Behind a double C13 outlet a closing piece must keep six contacts in their chambers when plugs are pushed in with up to 50 N; 200,000 are needed a year. Measured from the middle of the outlet's flat rear face, and seen from the front, four hooks 6 mm wide stand at 14.6 mm either side, at heights of 13.5 and -10.5 mm, with barbs 0.7 mm inward that catch 3.2 mm behind that face. The contacts' tails end in eyes 3.8 mm across and 5 long, which must pass through at 7.5 mm left, 0.5 right and 7.5 right, the outer ones 2 mm above and the middle one 2 mm below each outlet's centre (±12 mm); ribs 1 × 10 × 1.2 mm high stand at ±3.5 mm beside both centres. Everything must pass a 32.3 × 48.9 mm panel window, and live parts are at 230 V.

A flat plate does this, moulded in the flame-retardant PA6-GF30 that suits live parts. It is 31.4 × 48 mm, so it passes the window with about 0.45 mm a side, and 3 mm thick, which leaves 0.2 mm under the barbs so that they always snap home.

Notches at the edges locate the four hooks; each barb overlaps the plate by about 0.6 mm. Six openings of 4.1 × 5.3 mm let the eyes through with 0.15 mm round them, yet the rest of each contact's foot lands on the rim, and that is where the push of a blade goes.

The ribs sit in grooves 1.3 mm deep, so a creeping current has to climb round them. The earth openings would leave a wall of only 0.3 mm beside a groove, too thin to fill, so I run the two together.

CAD program (CadQuery, mm):

```python
"""Twin back."""

from math import radians, tan
import cadquery as cq

DRAFT = 0.5
FACE = 2
SEAT = -20
GANGS = ((0, 12), (0, -12))
C13_MOAT, C13_CUP = (29.6, 22.2, 6.3, 4), (32, 24.6, 7, 5.2)
C13_PINS = ((-7, 2, 0), (0, -2, 180), (7, 2, 180))
BACK_T, BACK_INSET, BACK_PLAY = 3, 0.3, 0.15
HOOK = 6
HOOK_PLAY = 0.2  # behind the back, so that the square barbs always drop in
HOOK_CATCH = SEAT - BACK_T - HOOK_PLAY
TWIN_HOOKS = [(x, y + 1.5) for x, y in GANGS]
RIBS, RIB, RIB_HIGH = [(x, y) for x in (-3.5, 3.5) for _, y in GANGS], (1, 10), 1.2  # between a twin's poles, for creepage
STRIP = 0.61
C13_X, C13_TAIL, C13_REACH, C13_CURL, C13_JOG = 2.1, 5, 2.5, 1, 0  # tail is a width
EYE = 2.6


def hook_face(moat, z):
    """How far a hook's inner face, which carries on the side of the recess for the plug (the moat), lies from the middle at level z.
    Levels count from the panel's front, so the plate's inner face is at SEAT."""
    return moat[0] / 2 - (FACE - z) * tan(radians(DRAFT))


def tail_way():
    """The opening in a back that lets a contact's tail and eye through; the web and the other leaf stand on its rim."""
    eye_x = -C13_X - C13_JOG + C13_CURL * (EYE + STRIP) / 2
    left, right = eye_x - EYE / 2 - STRIP, max(eye_x + EYE / 2 + STRIP, STRIP / 2 - C13_X)
    return (
        cq.Workplane("XY")
        .center((left + right) / 2, C13_TAIL / 2 - C13_REACH)
        .rect(right - left + 2 * BACK_PLAY, C13_TAIL + 2 * BACK_PLAY)
        .extrude(-BACK_T)
    )


def make_back(cup, moat, gangs, hook_places, pins):
    """A plate that snaps behind an outlet and shuts its contacts in. It passes the panel's window; its inner face is z = 0."""
    outline = (
        cq.Sketch()
        .rect(cup[0] - 2 * BACK_INSET, cup[1] + gangs[0][1] - gangs[-1][1] - 2 * BACK_INSET)
        .vertices()
        .fillet(cup[-1])
    )
    plate = cq.Workplane("XY").placeSketch(outline).extrude(BACK_T, taper=DRAFT).mirror("XY")

    notches = (
        cq.Workplane("XY")
        .pushPoints(hook_places)
        .rect(cup[0], HOOK + 2 * BACK_PLAY)
        .extrude(-BACK_T)
    )
    between = (
        cq.Workplane("XY")
        .pushPoints(hook_places)
        .rect(2 * hook_face(moat, HOOK_CATCH) - BACK_PLAY, 2 * HOOK)
        .extrude(-BACK_T)
    )
    plate = plate.cut(notches.cut(between))

    for x, y, turn in pins:
        way = tail_way().rotate((0, 0, 0), (0, 0, 1), turn)
        for gang_x, gang_y in gangs:
            plate = plate.cut(way.translate((gang_x + x, gang_y + y, 0)))
    return plate


back = make_back(C13_CUP, C13_MOAT, GANGS, TWIN_HOOKS, C13_PINS)
back = back.cut(
    cq.Workplane("XY")
    .pushPoints(RIBS)
    .rect(RIB[0] + 2 * BACK_PLAY, RIB[1] + 2 * BACK_PLAY)
    .extrude(-(RIB_HIGH + 0.1))
)
back = back.cut(  # the earth's opening runs into a groove
    cq.Workplane("XY")
    .pushPoints([(x + C13_X + 0.8, y + C13_PINS[1][1]) for x, y in GANGS])
    .rect(1.2, C13_TAIL + 2 * BACK_PLAY)
    .extrude(-BACK_T)
)

result = back
```
